We need the rear end of a small outdoor rover's welded aluminium tub, ten a year, for dry and dusty use. Measured from the middle of the floor's lower rear edge, the tub's sides have their inner faces 133 mm to left and right, and their rear edges slope to a point 50 mm back and 65 mm up, then stand upright; the deck rests on this part 225 mm up, only on the outer 17 mm at each side because its hatch is open between, and can press down with 700 N when someone leans on the shelf behind. It also carries a 60 mm fan with M4 holes on a 50 mm square, centred 130 mm up and blowing out, a 22 mm panel switch 80 mm to the right and a 16 mm charging socket 80 mm to the left, both 140 mm up.

The wall closes the tub, props the deck and holds three bought units, so one bent sheet welded along its edges does everything. I use 3 mm 5052, which welds and bends well. On the two 17 mm ends of the top edge where the deck bears, 700 N is only 6.9 MPa, or 13.7 MPa if one end takes it all, which is little even for 5052 softened by welding.

A single bend with a 4 mm inside radius follows the sides' knee. The sloping apron ends on the floor's edge, and its lower corners are cut away to clear the bends between floor and sides.

The switch gets a 22.3 mm hole and the socket 16.3 mm. For the fan I cut seven slots, 5 mm high at 8 mm pitch, in place of one round hole. They leave about 1,530 mm² open, and the 3 mm bars between them keep fingers off the blades without a separate guard. Everything is cut in one laser setting before bending.

The part in CadQuery (millimetres):

```python
"""Tail wall. The middle of the floor's lower rear edge is at (0, 225, 75); x runs to the rover's left, y to the rear and z up."""

import math
import cadquery as cq

SIDES = (-1, 1)
CLEAR = {2.5: 2.9, 3: 3.4, 4: 4.5, 5: 5.5, 6: 6.6, 8: 9}
PLATE, PLATE_R = 3, 4
SHEET = 2
TUB_X, FLOOR_Z, DECK_Z = 136, 75, 302
INNER_X = TUB_X - PLATE
FLOOR_REAR = 225
TAIL_Y, TAIL_KNEE = 275, 140
TAIL = cq.Plane(origin=(0, TAIL_Y, 0), xDir=(-1, 0, 0), normal=(0, 1, 0))
PANEL_HOLE = 22.3
SOCKET_D = 16
FAN, MAIN_SWITCH, CHARGE_SOCKET = (0, 205), (80, 215), (-80, 215)
FAN_SCREWS = [(FAN[0] + a * 25, FAN[1] + b * 25) for a in SIDES for b in SIDES]

# the apron's slope, and its toe on the floor's edge
slope = math.atan2(TAIL_KNEE - FLOOR_Z, TAIL_Y - FLOOR_REAR)
rise_y, rise_z = math.cos(slope), math.sin(slope)
toe_y = FLOOR_REAR + PLATE * rise_z * rise_y
toe_z = FLOOR_Z + PLATE * rise_z * rise_z
inner_knee = (TAIL_Y - PLATE, TAIL_KNEE + PLATE * math.tan((math.pi / 2 - slope) / 2))

# an upper panel and an apron, with the bend between them
wall = (
    cq.Workplane("YZ")
    .polyline([
        (TAIL_Y, DECK_Z - SHEET),
        (TAIL_Y, TAIL_KNEE),
        (toe_y, toe_z),
        (toe_y - PLATE * rise_z, toe_z + PLATE * rise_y),
        inner_knee,
        (TAIL_Y - PLATE, DECK_Z - SHEET),
    ])
    .close()
    .extrude(INNER_X, both=True)
    .edges(cq.selectors.NearestToPointSelector((0, TAIL_Y, TAIL_KNEE)))
    .fillet(PLATE_R + PLATE)
    .edges(cq.selectors.NearestToPointSelector((0, *inner_knee)))
    .fillet(PLATE_R)
)

# the apron's corners are cut for the tub's bends
apron = cq.Plane(origin=(0, toe_y, toe_z), xDir=(1, 0, 0), normal=(0, -rise_z, rise_y))
wall = wall.copyWorkplane(cq.Workplane(apron))
for side in SIDES:
    wall = (
        wall.polyline([(side * (INNER_X - 8), 0), (side * INNER_X, 0), (side * INNER_X, 10)])
        .close()
        .cutBlind(PLATE)
    )

wall = (
    wall.copyWorkplane(cq.Workplane(TAIL))
    .pushPoints([MAIN_SWITCH]).hole(PANEL_HOLE, PLATE)
    .pushPoints([CHARGE_SOCKET]).hole(SOCKET_D + 0.3, PLATE)
    .pushPoints(FAN_SCREWS).hole(CLEAR[4], PLATE)
)
for row in range(-3, 4):  # air outlet
    wall = (
        wall.pushPoints([(FAN[0], FAN[1] + 8 * row)])
        .slot2D(round(2 * math.sqrt(28**2 - (8 * row) ** 2)), 5)
        .cutBlind(-PLATE)
    )

result = wall
```
